In a fluorescent indicator test, fuel is forced by gas down a column of silica gel. This is the column's top section: it takes the sample and leads it into the separator below.

All heights are from the centre of the ball joint at its mouth.

- Mouth: socket for a 28/12 spherical ground joint, ball diameter 28.575 mm. A clamp pad, dished to a 33.8 mm sphere, grips it from below.
- Bore under the mouth: 12 mm, by the standard.
- Lower end: at -170 mm, fused to a borosilicate tube of 12 mm outside and 2 mm bore.
- Support: a rubber bung round a 12 mm neck, from -132 to -160 mm. The column must not sink through it.
- Gas: 450 kPa at worst.
- Shaking: 0.3 mm stroke at up to 43 Hz, 15 N.
- Contents: petrol, isopropyl alcohol, acetone, water and silica gel, all to be seen from outside.
- 400 a year.

Solvents, gel and the need to see the filling call for glass. Borosilicate 3.3 also fuses to the separator. The piece is formed on a glass lathe and annealed, and then the socket is ground to the ball's 28.575 mm.

The socket stops 1.5 mm below the ball's centre. It is less than a hemisphere, so the cap lifts straight out. Its outside is a 34 mm sphere to suit the clamp pad, which leaves 2.7 mm of wall.

Below it the tube is 16 mm outside and 12 mm inside. At 450 kPa the hoop stress is 0.45 × (8² + 6²) / (8² - 6²) = 1.6 MPa, low for annealed borosilicate.

From -120 to -132 mm the bore narrows as a cone from 12 to 2 mm, so gel slides down. The outside narrows over the same length from 16 to 12 mm. This shoulder stands on the bung and stops the column from sinking.

The part in CadQuery (millimetres):

```python
"""Charger. Socket, charger and capillary neck; z = 0 is the centre of the joint."""

import math
import cadquery as cq

BALL_R, SOCKET_R = 28.575 / 2, 17  # spherical ground joint 28/12
CHARGER_R = 8
CHARGER_BORE = 12
NECK_R = 6
NECK_BORE = 2
CHARGER_END = 120
NECK_START = 132
NECK_END = 170
SOCKET_RIM = -1.5


def on_ball(radius, z=None, r=None):
    """The point of a sphere's lower half at a radius, or of the sphere at a height."""
    return (math.sqrt(radius ** 2 - z ** 2), z) if r is None else (r, -math.sqrt(radius ** 2 - r ** 2))


# Outside and bore, from the neck upward.
outside = (
    cq.Workplane("XZ")
    .moveTo(0, -NECK_END)
    .lineTo(NECK_R, -NECK_END)
    .lineTo(NECK_R, -NECK_START)
    .lineTo(CHARGER_R, -CHARGER_END)
    .lineTo(*on_ball(SOCKET_R, r=CHARGER_R))
    .threePointArc(on_ball(SOCKET_R, -9), on_ball(SOCKET_R, SOCKET_RIM))
    .lineTo(0, SOCKET_RIM)
    .close()
    .revolve(360, (0, 0), (0, 1))
)

bore = (
    cq.Workplane("XZ")
    .moveTo(0, -NECK_END)
    .lineTo(NECK_BORE / 2, -NECK_END)
    .lineTo(NECK_BORE / 2, -NECK_START)
    .lineTo(CHARGER_BORE / 2, -CHARGER_END)
    .lineTo(*on_ball(BALL_R, r=CHARGER_BORE / 2))
    .threePointArc(on_ball(BALL_R, -8), on_ball(BALL_R, SOCKET_RIM))
    .lineTo(0, SOCKET_RIM)
    .close()
    .revolve(360, (0, 0), (0, 1))
)

result = outside.cut(bore)
```
